- Job: close the underside of a micro servo over its circuit board and let the lead out.
- Datum: middle of the servo's base, x toward the lead, z up; the panel leaves room down to z -2.4.
- The case above ends at z 6.4, 23.34 x 11.64 mm. Its two keys at x 8.85 reach 0.8 lower, and its two posts at x -1.5 reach down to the board; their outer faces lie at y ±4.87.
- Board: underside z 2.0, 9.2 wide, x -10.2 to 7.6, held from above only. Solder tips reach z 1.4.
- Motor: 10 mm across in y, axis x -6.015, down to z 3.1.
- Lead: three 1.2 mm wires side by side, leaving low at the +x end. A tongue of the case presses on them from above, its underside at z 2.85, from x 10.8 outward.
- Screws: 1 mm, heads 1.7 x 0.65, at x ±10.4, y ±4.75, driven from below. Their tips must end near z 18.7; stock lengths are 16 and 18.
- Dry use, 300,000 a year.

A shallow tray with a low cable exit suits a PA6 moulding parted at z 6.4. The base is 0.8 mm thick, which leaves 0.6 under the solder tips.

From x 6.7 the base slopes up at 25 degrees, so the lead leaves through the slope instead of under the servo. The notch is 3.8 wide for 3.6 of wire and widens upward by 2 degrees a side, so that the tongue enters freely and the mould releases. Its floor ends in a rounded edge at x 10.4, z 2.1, against which the tongue pinches the wires.

The slope stands at z 1.7 on the screw axes, so the head seats there must lie higher. They are at 2.6 for the 16 mm screws and at 0.7 for the 18 mm ones, and all four tips end within 0.1 of each other.

Ledges stop 0.2 below the board, backing it without clamping it. The walls are eased beside the motor. The motor end is 0.25 short, which gives the gate a place under the step.

CAD program (CadQuery, mm):

```python
"""Bottom cover."""

import math
import cadquery as cq

CASE_L = 23.2
CASE_W = 11.5
CORNER_R = 0.9
EDGE_R = 0.3
LOWER_SEAM = 6.4
UPPER_SEAM = 14.6
DRAFT, BASE_DRAFT = 0.5, 1.0
WALL = 0.9
INSIDE_R = 0.25
FIT, PLAY = 0.05, 0.2  # a side on what locates, and between what must not touch
SEAM_FLARE = (UPPER_SEAM - LOWER_SEAM) * math.tan(math.radians(DRAFT))
SEAM_L, SEAM_W = CASE_L + 2 * SEAM_FLARE, CASE_W + 2 * SEAM_FLARE
DIMPLE_D, DIMPLE_DEPTH, PIP_D = 1.3, 0.15, 0.6
DECK_Z = UPPER_SEAM - WALL  # underside of the gear deck
RIB_T = 0.8
BASE_STEP = 0.25  # it is this much shorter at the motor end
SLOPE_X, SLOPE_ANGLE = 6.7, 25
POCKET_R, SEAT_LOW, SEAT_HIGH = 1.0, 0.7, 2.6
NOTCH_W, SADDLE_X, SADDLE_Z = 3.8, 10.4, 2.1
NOTCH_DRAFT = 2
BASE_T, LEDGE_R = 0.8, 1.7
SCREW_X = 10.4
SCREW_Y = 4.75
SCREW_CLEAR = 1.1
POST_R = 1.1
CORNERS = [(x, y) for x in (-SCREW_X, SCREW_X) for y in (-SCREW_Y, SCREW_Y)]
MODULE = 0.3
BACKLASH = 0.015
FAST_BACKLASH = 0.045  # the servo's gears stand here only because their centres place the motor
MOTOR_PINION, PINION, WHEEL = (7, 0.55, 2.92, BACKLASH), (8, 0.5, 3.22, BACKLASH), (32, -0.5, 9.94, FAST_BACKLASH)
CENTRES = MODULE * (PINION[0] + WHEEL[0]) / 2
MOTOR_CENTRES = MODULE * ((MOTOR_PINION[0] + WHEEL[0]) / 2 + MOTOR_PINION[1] + WHEEL[1])
OUTPUT_X = 5.85
PIN_X = OUTPUT_X - CENTRES
MOTOR_X = PIN_X - MOTOR_CENTRES
MOTOR_D = 10.0
MOTOR_FLATS = 8.0
MOTOR_L = 10.6
BULKHEAD_X = MOTOR_X + MOTOR_FLATS / 2 + FIT + SEAM_FLARE + RIB_T / 2
BOARD_T = 0.8
BOARD_GAP = 0.3
BOARD_TOP = DECK_Z - MOTOR_L - BOARD_GAP
BOARD_Z = BOARD_TOP - BOARD_T


def corner_blocks(radius, root, tip, corners=CORNERS):
    """Drafted blocks from height root to tip that fill the case's corners; at the tip they have this radius about the screws."""
    grown = radius + abs(tip - root) * math.tan(math.radians(DRAFT))
    side = 2 * (grown + POST_R)
    block = (
        cq.Workplane("XY", origin=(0, 0, root))
        .sketch()
        .rect(side, side)
        .vertices()
        .fillet(grown)
        .finalize()
        .extrude(tip - root, taper=DRAFT)
        .val()
    )
    centres = [(x + math.copysign(POST_R, x), y + math.copysign(POST_R, y)) for x, y in corners]
    return cq.Workplane("XY").pushPoints(centres).eachpoint(lambda loc: block.moved(loc))


def slope_wedge(inset=0.0):
    """All that lies under the sloped end of the base, or under a face that far inside it."""
    angle = math.radians(SLOPE_ANGLE)
    x = SLOPE_X - inset * math.tan(angle / 2)
    return (
        cq.Workplane("XZ")
        .polyline([(x, inset), (CASE_L, inset), (CASE_L, inset + (CASE_L - x) * math.tan(angle))])
        .close()
        .extrude(CASE_W, both=True)
    )


def bottom_cover_skin():
    skin = (
        cq.Workplane("XY", origin=(BASE_STEP / 2, 0, LOWER_SEAM))
        .sketch()
        .rect(SEAM_L - BASE_STEP, SEAM_W)
        .vertices()
        .fillet(CORNER_R + SEAM_FLARE)
        .finalize()
        .extrude(-LOWER_SEAM, taper=BASE_DRAFT)
        .cut(slope_wedge())
    )
    # pockets for the screw heads
    for corners, seat in ((CORNERS[:2], SEAT_LOW), (CORNERS[2:], SEAT_HIGH)):
        skin = skin.cut(corner_blocks(POCKET_R, 0, seat, corners))
    # the long edges round the underside, but not the one where the slope begins
    skin = (
        skin.edges()
        .filter(
            lambda edge: edge.Center().z < SEAT_HIGH
            and edge.Length() > 2.8
            and abs(edge.Center().x - SLOPE_X) > 0.1
        )
        .fillet(EDGE_R / 2)
    )
    # a shallow ring round a pip
    dimple = (
        cq.Workplane("XZ")
        .polyline([
            (PIP_D / 2 - 0.05, 0),
            (PIP_D / 2, DIMPLE_DEPTH),
            (DIMPLE_D / 2 - 0.1, DIMPLE_DEPTH),
            (DIMPLE_D / 2, 0),
        ])
        .close()
        .revolve(360, (0, 0, 0), (0, 1, 0))
    )
    return skin.cut(dimple)


def board_room():
    depth = LOWER_SEAM - BASE_T
    # room of the board
    room = (
        cq.Workplane("XY", origin=(BASE_STEP / 2, 0, LOWER_SEAM))
        .rect(SEAM_L - BASE_STEP - 2 * WALL, SEAM_W - 2 * WALL)
        .extrude(-depth, taper=DRAFT)
        .cut(slope_wedge(BASE_T))
    )
    # screw posts
    room = room.cut(corner_blocks(POST_R, BASE_T, LOWER_SEAM))
    # all edges below the mouth, except where the flats of the posts run into their rounds
    room = (
        room.edges("not >Z")
        .filter(
            lambda edge: abs(abs(edge.Center().x) - SCREW_X) > 0.01
            and abs(abs(edge.Center().y) - SCREW_Y) > 0.01
        )
        .fillet(INSIDE_R)
    )
    # the walls are eased beside the motor, and thickened round the deep pockets
    motor = (
        cq.Workplane("XY", origin=(MOTOR_X, 0, LOWER_SEAM))
        .circle(MOTOR_D / 2 + 3 * FIT)
        .extrude(BOARD_Z + PLAY - LOWER_SEAM, taper=DRAFT)
        .intersect(cq.Workplane("XY", origin=(MOTOR_X, 0, 0)).box(MOTOR_FLATS, CASE_W, 4 * LOWER_SEAM))
    )
    room = room.union(motor).cut(corner_blocks(LEDGE_R, BASE_T, SEAT_HIGH + WALL, CORNERS[2:]))
    # ledges that back the board
    ribs = (
        cq.Workplane("XY", origin=(0, 0, BASE_T))
        .pushPoints([(BULKHEAD_X, y) for y in (-SCREW_Y, SCREW_Y)])
        .rect(RIB_T, 2 * RIB_T)
        .extrude(BOARD_Z - PLAY - BASE_T)
    )
    return room.cut(corner_blocks(LEDGE_R, BASE_T, BOARD_Z - PLAY, CORNERS[:2])).cut(ribs)


def make_bottom_cover():
    cover = bottom_cover_skin().cut(board_room())
    # notch for the lead, which lies on a saddle and leaves through the slope
    half = NOTCH_W / 2
    flare = (LOWER_SEAM - SADDLE_Z) * math.tan(math.radians(NOTCH_DRAFT))
    notch = (
        cq.Workplane("YZ", origin=(SLOPE_X, 0, 0))
        .polyline([
            (-half, SADDLE_Z),
            (half, SADDLE_Z),
            (half + flare, LOWER_SEAM),
            (-half - flare, LOWER_SEAM),
        ])
        .close()
        .extrude(CASE_L - SLOPE_X)
    )
    outlet = cq.Workplane("XY", origin=(SADDLE_X, 0, SADDLE_Z - WALL)).box(
        2 * WALL, NOTCH_W, WALL, centered=(False, True, False)
    )
    cover = (
        cover.cut(notch)
        .cut(outlet)
        .edges(cq.selectors.NearestToPointSelector((SADDLE_X, 0, SADDLE_Z)))
        .fillet(EDGE_R / 2)
    )
    screw = cq.Solid.makeCone(SCREW_CLEAR / 2, SCREW_CLEAR / 2 + SEAM_FLARE, LOWER_SEAM)
    screws = cq.Workplane("XY").pushPoints(CORNERS).eachpoint(lambda loc: screw.moved(loc))
    return cover.cut(screws)


result = make_bottom_cover()
```
